Dropped screws and hands must be kept off a machine's linear rail while a carriage runs along it, 80 rails a year. The cover stands still on two end blocks, 12 mm thick and 140 mm wide, whose outer faces are 1,140 mm apart; their tops are 38.5 mm above the deck and have M4 threads 22 mm either side of the rail's middle. The carriage passes beneath the cover with its web's top at 37 mm above the deck, and round its sides through grooves from 71 to 83 mm off the middle, with floors at 10 mm. A table slides over everything at 44 mm. A hand wiping the cover may press on its middle with 30 N.

The cover spans 1,128 mm between screws, with only 1.5 mm of air above the carriage's web. A flat 1.52 mm sheet would sag about 40 mm under its own weight, so both edges are folded down by 28 mm. The section's stiffness rises to 16,400 mm⁴. It then sags 0.15 mm by itself, and 30 × 1,128³/(48 × 70,000 × 16,400) = 0.8 mm more under the hand. That leaves 0.5 mm for the dent under the palm, which is to be tested.

At 150 mm wide, the lips run inside the carriage's grooves and end 2 mm above their floors. They also close the sides, down to 12 mm above the deck. A 1.2 mm skin covers the deck there, which leaves a slot of 10.8 mm. By itself that slot is too high: a finger can reach up to 100 mm through it, the rail is only 65 mm in, and a dropped M3 screw can roll through. Longer lips can't close it, since they would meet the floors of the carriage's grooves. So the deck's designer is asked for a flat bar on the skin under each lip, 3 mm thick, 1,140 mm long and from 71 to 81 mm off the rail's middle, held by six countersunk M3 screws through the skin into the deck. The cover mustn't go into use without these bars. Their top is 4.2 mm above the deck; the carriage's underside, at 5 mm, passes over them, and the 7.8 mm that remain stop a finger within 20 mm. An M3 screw's head, 5.6 mm across, rolls with its middle 2.8 mm up and can't climb the bar; whether a screw that bounces, or lands on the 6 mm of bar outside the lip, gets in is to be tested.

Laser-cut and folded 5052-H32 takes the tight bend, with an inner radius of one thickness, and is anodised. Two 4.5 mm holes at each end take M4 button screws, whose low heads stay under the table.

The part in OpenSCAD (millimetres):

```openscad
// Y cover, drawn upside down: its top lies on z = 0, its lips point to +z, and y runs along the rail from the cover's middle.

$fn = 96;

SHEET = 1.52;
DEPTH = 1200;
Y_COVER_WIDTH = 150;
Y_COVER_LIP = 28;  // leaves 7.8 above the bars on the deck's skin; over 8 would let a finger in
Y_COVER_END = 540;
Y_COVER_LENGTH = Y_COVER_END + DEPTH / 2;
Y_END_THICK = 12;
CLEARANCE = 4.5;  // M4
Y_COVER_SCREW_PITCH = 44;
eps = 0.01;

function pair(pitch, middle = 0) = [middle - pitch / 2, middle + pitch / 2];

// A rectangle from bottom to top whose two lower corners are rounded.
module trough(width, bottom, top, r) {
    hull() {
        for (x = pair(width - 2 * r))
            translate([x, bottom + r]) circle(r);
        translate([-width / 2, bottom + r]) square([width, top - bottom - r]);
    }
}

// The section of sheet with both edges folded up, at an inner radius of one thickness.
module channel(width, depth, t) {
    difference() {
        trough(width, 0, depth, 2 * t);
        trough(width - 2 * t, t, depth + eps, t);
    }
}

module y_cover() {
    difference() {
        rotate([90, 0, 0])
            linear_extrude(Y_COVER_LENGTH, center = true)
                channel(Y_COVER_WIDTH, Y_COVER_LIP, SHEET);
        for (x = pair(Y_COVER_SCREW_PITCH), y = pair(Y_COVER_LENGTH - Y_END_THICK))
            translate([x, y, -eps])
                cylinder(d = CLEARANCE, h = SHEET + 2 * eps);
    }
}

y_cover();
```
